Inside a brake caliper this part passes up to 8 kN of hand-brake thrust from a strut to an adjusting bolt over 1.3 mm of travel, stops the bolt turning under 8.8 N·m, and keeps fluid at 16 MPa out of the dry cam housing behind. Distances run back from the mouth of the bolt's seat: the bolt's cone, 20° to the axis and 17 mm across at the mouth, enters 2 mm; its 9.94 mm tail reaches 11.5 mm, with a seal that needs a 10 mm bore from 5.2 to 9.9 mm and must trap no air; the body's 31 mm chamber ends at 7.5 mm, where a 14 mm bore and, 10.5 mm off the axis, a 4 mm hole 9.5 mm deep begin; the strut's 4.8 mm ball is centred near 17 mm, and a shaft passes at 21.5 mm. A fitting tool holds it by a peg just under 2.5 mm thick, 11.5 mm off the axis opposite that hole, and 50,000 are made a year.

The cone and the ball seat need hard faces, so it is 16MnCr5, cold formed, case hardened and ground. Cone and tail bore are ground in one holding, so they stay in line.

The 13.95 mm stem slides in the 14 mm bore. Its groove, 10.8 mm across and 2.7 mm wide, squeezes a 2 mm O-ring by 20%. The tail bore ends at 12 mm and the ball's 5 mm socket begins at 14.65 mm. That floor shears at 8,000 / (π × 5 × 2.65) = 192 MPa.

The 29 mm flange is 7 mm thick to hold a 3.5 mm key pin, which runs in the body's 4 mm hole and takes 8.8 N·m / 10.5 mm = 840 N. The pin's seat is blind and keeps about 1 mm from the cone. A 2.5 mm hole opposite takes the tool's peg and is too small for the key pin.

A 1.2 mm vent beside the socket lets air out from behind the tail.

The part in CadQuery (millimetres):

```python
"""Sleeve piston."""

import math
import cadquery as cq

POINT = 0.6  # height of a 118 degree drill point, for each mm of radius
KEY_R = 10.5
KEY_D = 3.5
KEY_FLOOR = 2  # the pin's seat in the sleeve piston is blind, and stays clear of the clutch cone
PEG_R, PEG_D = 11.5, 2.5  # hole for the peg of the fitting tool; too small to take the pin
CLUTCH_D = 17
CLUTCH_ANGLE = 20
CLUTCH_DEPTH = 2.6
SLEEVE_D = 13.95
SLEEVE_L = 20
SLEEVE_FLANGE = 29
SLEEVE_FLANGE_T = 7
TAIL_BORE, TAIL_BORE_Z, RING_GROOVE = 10, 12, (10.8, 14.5, 2.7)
VENT_D, VENT_R = 1.2, 4  # beside the strut's seat
SEAT_D = 5
SEAT_Z = 17.15
FILLET = 0.5
FLARE = 0.5  # 30 degree chamfer at the mouth of the tail bore

r, rim, bore = SLEEVE_D / 2, SLEEVE_FLANGE / 2, TAIL_BORE / 2
groove_d, groove_z, groove_width = RING_GROOVE

sleeve = (
    cq.Workplane("XZ")
    # tail bore and clutch cone
    .moveTo(bore, TAIL_BORE_Z)
    .lineTo(bore, CLUTCH_DEPTH + FLARE * math.sqrt(3))
    .lineTo(bore + FLARE, CLUTCH_DEPTH)
    .lineTo(CLUTCH_D / 2 - CLUTCH_DEPTH * math.tan(math.radians(CLUTCH_ANGLE)), CLUTCH_DEPTH)
    .lineTo(CLUTCH_D / 2, 0)
    # flange
    .lineTo(rim - FILLET, 0)
    .tangentArcPoint((rim, FILLET), relative=False)
    .lineTo(rim, SLEEVE_FLANGE_T - FILLET)
    .tangentArcPoint((rim - FILLET, SLEEVE_FLANGE_T), relative=False)
    .lineTo(r + FILLET, SLEEVE_FLANGE_T)
    .tangentArcPoint((r, SLEEVE_FLANGE_T + FILLET), relative=False)
    # ring groove
    .lineTo(r, groove_z)
    .lineTo(groove_d / 2, groove_z)
    .lineTo(groove_d / 2, groove_z + groove_width)
    .lineTo(r, groove_z + groove_width)
    .lineTo(r, SLEEVE_L - 1)
    .lineTo(r - 0.5, SLEEVE_L)
    # the socket holds the greased strut upright on its way in
    .lineTo(SEAT_D / 2, SLEEVE_L)
    .lineTo(SEAT_D / 2, SEAT_Z)
    .tangentArcPoint((0, SEAT_Z - SEAT_D / 2), relative=False)
    .lineTo(0, TAIL_BORE_Z)
    .close()
    .revolve(360, (0, 0), (0, 1))
)

# vent and peg hole
holes = (
    cq.Workplane("XY")
    .moveTo(0, VENT_R).circle(VENT_D / 2)
    .moveTo(PEG_R, 0).circle(PEG_D / 2)
    .extrude(SLEEVE_L)
)

# the pin's seat, with its drill point
pin_seat = (
    cq.Workplane("XZ", origin=(-KEY_R, 0, KEY_FLOOR))
    .moveTo(0, -KEY_D / 2 * POINT)
    .lineTo(KEY_D / 2, 0)
    .lineTo(KEY_D / 2, SLEEVE_FLANGE_T - KEY_FLOOR)
    .lineTo(0, SLEEVE_FLANGE_T - KEY_FLOOR)
    .close()
    .revolve(360, (0, 0), (0, 1))
)

result = sleeve.cut(holes).cut(pin_seat)
```
